Freshly cut doner slices, up to 3 kg of them, fall onto this lid, while their fat must run past its edges into a pan below. It fills a rectangular well 334 mm wide and 288 mm deep, and its top should be level with the well's lower edge. The only support is a flat strainer 38 mm below that level. The strainer's own folded walls stand 6 mm in front of the well's front edge and 12 mm behind its rear edge, and the sheet between them is thin. The cook lifts the lid out hot, with the tip of a pair of tongs, and washes it every night. Yearly need: 150.

The lid is one piece of 1 mm 304 sheet, laser-cut and folded, so it has no welds to trap fat. At 328 × 282 mm it leaves a 3 mm gap all round for the fat.

Front and rear edges are turned down, and over 278 mm of their length they run on to 38 mm as legs. The legs land close to the strainer's folded walls, where it is stiff. With 3 kg spread over the 282 mm span the sheet sags about 1.6 mm (5 F L³ / 384 E I, I = 27 mm⁴) and sees 19 MPa, so thicker sheet would only add weight to a part that is lifted daily.

A 9 × 38 mm slot near the front edge takes the tip of the tongs. Long cut edges are broken by 0.25 mm for the cook's hands. The eight lower corners of the turned-down edges and legs are rounded by 3 mm, because square points of 1 mm sheet can cut the hand that washes them.

CAD program (CadQuery, mm):

```python
"""Pan lid, where it lies in the robot: the origin is on the floor under the spit, and the cook stands at -y.
The well's lower edge is at z = 172; the well reaches from x = -166 to 168 and from y = -356 to -68."""

import cadquery as cq

THIN = 1
EDGE_BREAK = 0.25
CORNER_R = 3  # on the free lower corners, for the hand that washes the lid
RELIEF_EDGE = 20
LID_Z, LID_L, LID_R, LID_FRONT, LID_REAR = 172, -163, 165, -353, -71
STRAINER_H = 25
RUNNER_Z = (58, 108)

width = LID_R - LID_L
depth = LID_REAR - LID_FRONT
middle = (LID_L + LID_R) / 2
leg_z = RUNNER_Z[1] + THIN + STRAINER_H

inside = (
    cq.Workplane("XY", origin=(LID_L, LID_FRONT + THIN, LID_Z - 10))
    .box(width, depth - 2 * THIN, 10 - THIN, centered=False)
    .edges("|X and >Z").fillet(THIN)
)

# legs that stand on the strainer
legs = (
    cq.Workplane("XY", origin=(middle, 0, leg_z))
    .pushPoints([(0, LID_FRONT), (0, LID_REAR - THIN)])
    .box(width - 2 * 25, THIN, LID_Z - 10 - leg_z, centered=(True, False, False))
)

slot = (
    cq.Workplane("XY", origin=(middle, LID_FRONT + 20, LID_Z - THIN))
    .slot2D(38, 9)
    .extrude(THIN)
)

pan_lid = (
    cq.Workplane("XY", origin=(LID_L, LID_FRONT, LID_Z - 10))
    .box(width, depth, 10, centered=False)
    .edges("|X and >Z").fillet(2 * THIN)
    .cut(inside)
    .edges("|Y and <Z").fillet(CORNER_R)  # lower corners of the turned-down edges
    .union(legs)
    .edges("|Y and <Z").fillet(CORNER_R)  # lower corners of the legs
    .cut(slot)
)

# long square edges broken on both faces; the full-width edges are the smooth bend lines
result = (
    pan_lid.edges()
    .filter(lambda e: RELIEF_EDGE < e.Length() < width - 1)
    .chamfer(EDGE_BREAK)
)
```
